Two identical sleeves, one turned end for end, press honeycomb cells into both faces of a warm wax sheet. That makes 1,200 a year.

Cells are 5.4 mm across flats with three-sided hollow bases, and the pattern must close round the roller without a seam. The tips of one roller enter the hollows of the other. With the axes 85.4 mm apart, 0.2 mm of wax must remain as the cell floor, and displaced wax must be able to form the walls. Sheets are up to 175 mm wide and may wander. There is room for 210 mm of length.

One sleeve is shrunk onto a 42.05 mm seat, the other slides on 41.95 mm. Both have a 12 mm wide key standing 3 mm above the shaft at mid-length. Loads are 2 kN across the sleeve and 47 N m. The pair should weigh under 5 kg, because people carry the machine. Expect 40 °C and soapy water.

The cell size and the axis distance settle the diameter. Fifty cells of 5.4 mm make 270 mm round, which is 86 mm across. The dies stand 1.36 mm above the root, and their facets fall 0.8 mm from the tip to the corner of the cell, so 86 − 0.8 + 0.2 would give the 85.4 mm spacing if the rollers were flat.

That sum leaves out the curve of the rollers. The facets are flat and stand proud of the round towards their edges, so at 86 mm the floor would thin to about 0.125 mm near the edges of the dies, 0.075 mm short of the need. The roller is therefore 85.92 mm across, which brings the thinnest floor back to 0.2 mm and keeps the cells at 5.4 mm.

Rings of cells lie 4.68 mm apart. Forty-two of them make 196.4 mm, about 10 mm spare on each side of the widest sheet.

Aluminium 6061-T6 keeps a sleeve near 2.2 kg; steel would be about 6.4 kg. It also cuts cleanly in fine engraving. The blank is turned, bored and broached, then engraved on a keyed arbor that is indexed round, so nothing grips the dies.

Each die is a hexagon with three sloping facets. The grooves between dies taper to suit a pointed cutter, and wax rises into them to form the walls.

The bore is 42 mm for 45 mm at each end and eased to 43 mm between, so only the ends need a close fit. The keyway runs right through for the broach.

CAD program (CadQuery, mm):

```python
"""Roller sleeve. One row of staggered dies, repeated round a keyed core. The upper roller is the same piece, turned end for end."""

from math import atan2, degrees, pi, sqrt, tan
import cadquery as cq

ROLLER_D = 85.92  # 0.08 under 86, as the flat facets stand proud of the round
ROLLER_BORE, ROLLER_CORE_D = 42, 76
SEAT_L, EASED_D, EASED_RAMP = 45, 43, 2  # the bore fits at its ends and is eased between them
CELLS = 50  # 5.4 mm worker cells round the roller
FACET_DEPTH, ROOT_D, LAND = 0.8, 83.2, 0.02
FLANK = 22
CELL_CORNER = pi * ROLLER_D / CELLS / sqrt(3)
RING_PITCH = 1.5 * CELL_CORNER
RINGS = 42
ROLLER_L = RINGS * RING_PITCH
ROLLER_KEY = 12, 8, 50, 5, 3.3
RUN = 0.04
EDGE = 0.5
BORE_SECTION = [(d / 2, z - ROLLER_L / 2) for d, z in ((ROLLER_BORE + 2 * EDGE, 0), (ROLLER_BORE, EDGE), (ROLLER_BORE, SEAT_L), (EASED_D, SEAT_L + EASED_RAMP))]


def hub_keyway(bore, key, play=0):
    return cq.Workplane("XY").box(bore / 2 + key[4], key[0] + play, 2 * ROLLER_L, centered=(False, True, True))


def make_die():
    """One cell's die on +Z: a tapered hexagon whose tip has three rhombic facets."""
    foot = ROOT_D / 2 - 0.1
    half = foot * tan(pi / CELLS)
    side = [(half, -CELL_CORNER / 2), (half, CELL_CORNER / 2), (0, CELL_CORNER)]
    die = (
        cq.Workplane("XY", origin=(0, 0, foot))
        .polyline([*side, *[(-x, -y) for x, y in side]])
        .close()
        .offset2D(-LAND / 2, "intersection")
        .extrude(ROLLER_D / 2 - foot + 0.3, taper=FLANK)
    )
    facet = cq.Plane((0, 0, ROLLER_D / 2), (1, 0, 0), (0, -FACET_DEPTH, CELL_CORNER))
    waste = cq.Workplane(facet).rect(20, 20).extrude(5)
    for angle in (0, 120, 240):
        die = die.cut(waste.rotate((0, 0, 0), (0, 0, 1), angle))
    return die.solids().val()


rings, die = RINGS // 2, make_die()
core = (
    cq.Workplane("XZ")
    .polyline([
        (ROLLER_CORE_D / 2, -ROLLER_L / 2),
        *BORE_SECTION,
        *[(r, -z) for r, z in BORE_SECTION[::-1]],
        (ROLLER_CORE_D / 2, ROLLER_L / 2),
    ])
    .close()
    .revolve(360, (0, 0, 0), (0, 1, 0))
    .cut(hub_keyway(ROLLER_BORE, ROLLER_KEY, RUN))
)

dies = [
    die.moved(cq.Location((0, 0, i * RING_PITCH), (0, 0, 1), k * 180 / CELLS) * cq.Plane.named("YZ").location)
    for i in range(-rings, rings + 1) for k in range(3) if (i + k) % 2 == 0
]
sector = (
    cq.Workplane("XY")
    .cylinder(ROLLER_L, ROLLER_D, angle=360 / CELLS)
    .cut(cq.Workplane("XY").cylinder(2 * ROLLER_L, ROLLER_CORE_D / 2))
)
# one flat of the root, wider and longer than the sector that trims it
row = (
    cq.Workplane("XY")
    .box(ROOT_D / 2, 4 * CELL_CORNER, ROLLER_L + 4 * CELL_CORNER, centered=(False, True, True))
    .rotate((0, 0, 0), (0, 0, 1), 180 / CELLS)
    .union(cq.Compound.makeCompound(dies))
    .intersect(sector)
)


def between_sides(face):
    """True for a face that lies inside the sector, not on one of its two sides."""
    centre = face.Center()
    return 0.01 < degrees(atan2(centre.y, centre.x)) < 360 / CELLS - 0.01


skin = row.faces("%PLANE").filter(between_sides).vals()
rows = [f.moved(cq.Location((0, 0, 0), (0, 0, 1), k * 360 / CELLS)) for k in range(CELLS) for f in skin]

core_faces = sorted(core.val().Faces(), key=lambda f: f.Area())[:-1]
result = cq.Workplane(obj=cq.Solid.makeSolid(cq.Shell.makeShell([*core_faces, *rows])))
```
